This is the fixed frame of a vibration feeder, and it holds the shaking drive on a machine's feeder table. Measure forward from the rear table hole, on the centre line, and up from the table top. M6 table screws stand at 0 and 225 mm, and 4.763 mm locating pins at 25 and 200. The drive is held by M5 countersunk screws from below at 41.9 and 147.9. Pairs of M4 screws, 15 mm either side of the centre, hold a rear bracket at 0 and a front cover at 200.5; they reach 7 mm below the seat. The drive reaches 24 mm from the centre, its cable clip 25.65, and moving screw tips pass 62.5 mm above the table. A leaning hand presses 150 N on the deck, 146 mm behind the datum. The frame should weigh under 0.8 kg. We need 1,000 a year, for a dry room.

The frame needs one constant section with a thick floor and light walls, so I extrude it in 6063-T6 and saw it to 252.5 mm. It weighs 0.61 kg; steel would weigh 1.8.

The floor is 8 mm. That gives the M4 screws their 7 mm of thread, seats the pins, and takes the M5 countersinks with metal to spare. The pin holes are reamed to 4.74 for a press fit, and the table screws pass through 6.6 mm holes.

The walls are 4 mm thick and 52 apart, which leaves 2 mm beside the drive and 0.35 at the cable clip. They end 60 mm above the table, 2.5 below the moving screw tips. Both ends stay open, so the table screws can be reached. All edges and roots of the section have a 0.6 mm radius for the die. One wall also has a 4.5 mm hole, low near the front.

The part in CadQuery (millimetres):

```python
"""Housing. x = 0 lies 232.5 mm ahead of the rear table hole, and z = 0 is the table top.

TABLE, DECK_TOP, DECK_Z, BASE_Z and BLOCK_Z count from 62 mm lower.
"""

from math import radians, tan
import cadquery as cq

M5_CLEAR = 5.5
M6_CLEAR = 6.6
SUNK_HEAD, SUNK_BELOW = {2.2: (4.3, 1.3), 4: (7.5, 2.2), 5: (9.2, 2.5)}, 0.2  # across and high, DIN 7982 and DIN 965
SINK = {d: round(d + 2 * (high + SUNK_BELOW), 1) for d, (_, high) in SUNK_HEAD.items()}
TABLE = 62
HOUSING_FRONT, HOUSING_REAR, HOUSING_W, HOUSING_H = 3, -249.5, 60, 60
HOUSING_WALL, HOUSING_FLOOR = 4, 8
SIDE_HOLE_X, SIDE_HOLE_Z, SIDE_HOLE_D = -17, 11, 4.5
END_X = -15
FOOT_ROW = 17
FOOT_SCREWS = [(FOOT_ROW, y) for y in (-15, 15)]
FRONT_SCREWS, REAR_SCREWS = [(END_X - x, y) for x, y in FOOT_SCREWS], [(HOUSING_REAR + x, y) for x, y in FOOT_SCREWS]
TABLE_GRID = 25
PIN_SEAT = 4.74
TABLE_HOLES, TABLE_PINS = ([(HOUSING_REAR + FOOT_ROW + n * TABLE_GRID, 0) for n in pitches] for pitches in ((0, 9), (1, 8)))
DECK_T = 6.35
DECK_TOP = TABLE + 72
DECK_Z = DECK_TOP - DECK_T
LEAN = 20
DRIVE_X = -145.5
BASE_H = 17.462
BLOCK_H = 14.287
BASE_Z, BLOCK_Z = TABLE + HOUSING_FLOOR, DECK_Z - BLOCK_H
OPENING = BLOCK_Z - BASE_Z - BASE_H
BASE_X = DRIVE_X + (OPENING + BASE_H) / 2 * tan(radians(LEAN))
BASE_SCREWS = [(-53, 0), (53, 0)]
FLOOR_SCREWS = [(BASE_X + x, y) for x, y in BASE_SCREWS]

side = cq.Workplane("XZ", origin=(0, -HOUSING_W / 2, 0))
underside = cq.Workplane(cq.Plane(origin=(0, 0, 0), xDir=(1, 0, 0), normal=(0, 0, -1)))

housing = (
    cq.Workplane("YZ", origin=(HOUSING_REAR, 0, 0))
    .moveTo(-HOUSING_W / 2, 0)
    .lineTo(HOUSING_W / 2, 0)
    .lineTo(HOUSING_W / 2, HOUSING_H)
    .lineTo(HOUSING_W / 2 - HOUSING_WALL, HOUSING_H)
    .lineTo(HOUSING_W / 2 - HOUSING_WALL, HOUSING_FLOOR)
    .lineTo(-HOUSING_W / 2 + HOUSING_WALL, HOUSING_FLOOR)
    .lineTo(-HOUSING_W / 2 + HOUSING_WALL, HOUSING_H)
    .lineTo(-HOUSING_W / 2, HOUSING_H)
    .close()
    .extrude(HOUSING_FRONT - HOUSING_REAR)
    .edges("|X")
    .fillet(0.6)
)
housing = (
    housing.copyWorkplane(side)
    .pushPoints([(SIDE_HOLE_X, SIDE_HOLE_Z)])
    .hole(SIDE_HOLE_D, 2 * HOUSING_WALL)
)
housing = housing.copyWorkplane(underside).pushPoints(FLOOR_SCREWS).cskHole(M5_CLEAR, SINK[5], 90)
housing = housing.copyWorkplane(underside).pushPoints(FRONT_SCREWS + REAR_SCREWS).hole(4)
housing = housing.copyWorkplane(underside).pushPoints(TABLE_HOLES).hole(M6_CLEAR)
housing = housing.copyWorkplane(underside).pushPoints(TABLE_PINS).hole(PIN_SEAT)

result = housing
```
